Users lift this lid off a water purifier's cabinet to change the membrane. A mains power supply sits below, so the lid must not feed a flame. 3,000 are needed a year.

Datum: x from the cabinet's middle, y from its front, z from the chassis' top rim.

- The lid rests on the rim, which ends at the back at y 249.
- The fascia ends at y 55 with a raised band, 31 mm high there, which the lid must carry on and run out.
- Side covers begin at x ±115.4.
- Magnets of 8 x 3 mm lie in the chassis at x 0, y 110 and 210, 0.2 mm below the rim.
- A wall reaches up to the rim from x 2 to 115, with its front face at y 162 to 163. Behind it a fixed roof, 3.2 mm thick and level with the rim, covers the power supply when the lid is off.
- A hexagon, 24 mm across flats, rises to z 10 at x 52, y 117.
- One hand lifts the lid with no more than 20 N, without tools.

Lifting without tools points to magnets, and magnets hold poorly against sliding. So the lid has two jobs inside: hollow posts with 8.25 mm pockets, 3.2 mm deep, hold magnets over those in the chassis, and two 9 mm pegs reach 6 mm below the rim. The pegs stand 0.4 mm in front of the cross wall and stop the lid from sliding back; the fascia stops it in front.

Flame-retardant ABS is injection moulded with a 2.5 mm wall. Skirts have 1° of draft, and their inner corners are rounded at 1.25 mm. Posts and pegs are hollow, which keeps thick spots off the visible top: the pegs' walls are 1.5 mm at the root, the usual 60% of the top's 2.5 mm. A ledge all round above each magnet would make the posts' walls 1.9 to 2.1 mm there, which may leave sink marks. So the posts are cored on above the pocket at its 8.25 mm, with 0.5° of draft, which leaves 1.3 to 1.5 mm, and three ribs stop each magnet. The ribs are 1 mm wide at the magnet and 1.3 mm at most at the root.

The band carries on from the fascia as a wedge and runs out at about y 160. A notch 21 mm wide and 6 mm high in the rear skirt gives a finger its hold.

The part in CadQuery (millimetres):

```python
"""Top cover. The chassis' top rim, the brief's z 0, lies at z = 452 here; x and y are as in the brief."""

from math import radians, tan
import cadquery as cq

MID, KNEE, KNEE_R = 239, 370, 120  # the side view is symmetric about MID; the facets begin at KNEE
FRONT_LEAN, BACK_LEAN = 20, 17
HALF = 138
PANEL_HALF, PANEL_FRONT, PANEL_TOP, BOW, CROWN = 115, 17, 463.5, 7, 4
BAND_HALF, BAND_DRAFT, BAND_BLEND = 57.5, 3, 2
BAND_HIGH, BAND_TOP, BAND_LEAN = 403, 482, 19
WEDGE_END, SEAM_Y, SEAM = 175, 55, 0.4
DRAFT = 0.5
SLOPE = tan(radians(DRAFT))
WALL = 2.5
BACK, BACK_KNEE = 268, 390
PEG_XS, PEG_R, PEG_DROP, LID_MAGNET_YS = (14, 100), 4.5, 6, (110, 210)
CHASSIS_TOP = 452
RIM = 2.2
DRY_Y = 164
FINGER_R = 12
MAGNET_SEAT = 8.25
MAGNET_POCKET = 3.2


def rise(run, angle):
    return run * tan(radians(angle))


def outline(*points):
    """A polygon; a third number rounds that corner."""
    corners = [cq.Vector(u, v) for u, v, _ in points]
    face = cq.Face.makeFromWires(cq.Wire.makePolygon(corners, close=True))
    for corner, (_, _, radius) in zip(corners, points):
        vertex = min(face.Vertices(), key=lambda v: (v.Center() - corner).Length)
        face = face.fillet2D(radius, [vertex])
    return face.outerWire()


def turned(*points):
    """A solid about Z from (radius, z) corners."""
    return cq.Workplane("XZ").polyline(points).close().revolve(360, (0, 0, 0), (0, 1, 0))


def side_view(front, back, top, back_knee, inset=0, edge=0):
    """The long octagon that the cabinet shows from the side."""
    front, back, top = front + inset, back - inset, top - inset
    knee, back_knee = KNEE - rise(inset, FRONT_LEAN / 2), back_knee - rise(inset, BACK_LEAN / 2)
    upper = [(front, knee, KNEE_R - inset), (front + rise(top - knee, FRONT_LEAN), top, edge - inset),
             (back - rise(top - back_knee, BACK_LEAN), top, edge - inset), (back, back_knee, KNEE_R - inset)]
    return outline(*reversed(upper), *[(y, 2 * MID - z, r) for y, z, r in upper])


def panel(back, back_knee, half, edge, inset=0):
    """The middle of the cabinet, bowed at the front and crowned on top."""
    sections = [
        side_view(PANEL_FRONT - BOW * swell, back, PANEL_TOP + CROWN * swell, back_knee, inset, 5)
        .moved(cq.Plane.named("YZ", origin=(x, 0, 0)).location)
        for x, swell in ((-half, 0), (0, 1), (half, 0))
    ]
    solid = cq.Workplane(obj=cq.Solid.makeLoft(sections))
    if edge > inset:
        solid = solid.faces("<X or >X").edges().fillet(edge - inset)
    return solid


def band(edge, inset=0, floor=-1, lean=0):
    """The raised band of the front, which runs out on top as a wedge."""
    profile = cq.Workplane("YZ").polyline([
        (0, BAND_HIGH), (WEDGE_END, BAND_HIGH), (WEDGE_END, PANEL_TOP + 1),
        (SEAM_Y + 3, BAND_TOP + 1), (rise(BAND_TOP - BAND_HIGH, BAND_LEAN), BAND_TOP),
    ]).close()
    if inset:
        profile = profile.offset2D(-inset, "intersection")
    flank = [(BAND_HALF - inset + rise(y, BAND_DRAFT), y) for y in (-1, WEDGE_END + 1)]
    flanks = (
        cq.Workplane("XY", origin=(0, 0, floor))
        .polyline(flank + [(-x, y) for x, y in reversed(flank)]).close()
        .extrude(BAND_TOP + 5 - floor, taper=lean)
    )
    solid = profile.extrude(HALF, both=True).intersect(flanks)
    # the outlines of both flanks, and the edges across the front
    return (
        solid.edges()
        .filter(lambda e: abs(e.Center().x) > 1 or e.Center().y < SEAM_Y)
        .fillet(edge - inset)
    )


def cabinet_form(inset=0, **wedge):
    """The skin that fascia and top cover share; the room inside it is open at both sides."""
    middle = panel(BACK, BACK_KNEE, PANEL_HALF + SEAM if inset else PANEL_HALF - SEAM, 1.2, inset)
    raised = band(5, inset, **wedge)

    def where_they_meet(edge):
        point = cq.Vertex.makeVertex(*edge.positionAt(0.5).toTuple())
        return all(point.distance(body.val()) < 0.01 for body in (middle, raised))

    return middle.union(raised).edges().filter(where_they_meet).fillet(BAND_BLEND + inset)


def magnet_post(length):
    """A hollow post with a magnet's pocket in its end at z = 0. Three ribs in the core above it stop the magnet."""
    r, deep = MAGNET_SEAT / 2, length - MAGNET_POCKET
    post = turned((r, 0), (r + 1.1, 0), (r + 1.1 + length * 0.011, length), (r - deep * SLOPE, length), (r, MAGNET_POCKET))
    rib = (  # half sunk in the wall, and drafted like the core
        cq.Workplane("XY", origin=(r, 0, MAGNET_POCKET)).rect(1.1, 1)
        .workplane(offset=deep).rect(1.1 + 2 * deep * SLOPE, 1 + 2 * deep * SLOPE)
        .loft(ruled=True)
    )
    for angle in (60, 180, 300):
        post = post.union(rib.rotate((0, 0, 0), (0, 0, 1), angle))
    return post


def top_form(inset=0):
    return (
        cq.Workplane("XY", origin=(0, SEAM_Y + SEAM + inset + BACK / 2, CHASSIS_TOP - inset))
        .rect(2 * (PANEL_HALF - SEAM - 0.1 - inset), BACK)
        .extrude(40, taper=1)
        .intersect(cabinet_form(inset, floor=CHASSIS_TOP - 5, lean=1))
    )


room = top_form(WALL).faces("<X or >X or <Y").edges("not(<Z)").fillet(WALL / 2)
for y in LID_MAGNET_YS:
    room = room.cut(magnet_post(BAND_TOP - CHASSIS_TOP).translate((0, y, CHASSIS_TOP)))

cover = top_form().cut(room)

for x in PEG_XS:  # pegs in front of the cross wall keep the lid from sliding back
    length = PANEL_TOP + CROWN * (1 - (x / PANEL_HALF) ** 2) - WALL / 2 - CHASSIS_TOP + PEG_DROP
    peg = turned((PEG_R - 1.1, 0), (PEG_R, 0), (PEG_R + 0.2, length), (PEG_R - 1.3, length))
    cover = cover.union(peg.translate(
        (x, DRY_Y - RIM / 2 - (PANEL_HALF - x) * SLOPE - SEAM - PEG_R, CHASSIS_TOP - PEG_DROP)))

notch = (  # finger notch
    cq.Workplane("XZ", origin=(0, BACK - rise(CHASSIS_TOP - BACK_KNEE, BACK_LEAN) - WALL, CHASSIS_TOP - FINGER_R / 2))
    .circle(FINGER_R)
    .extrude(FINGER_R / 2, both=True)
)

result = cover.cut(notch)
```
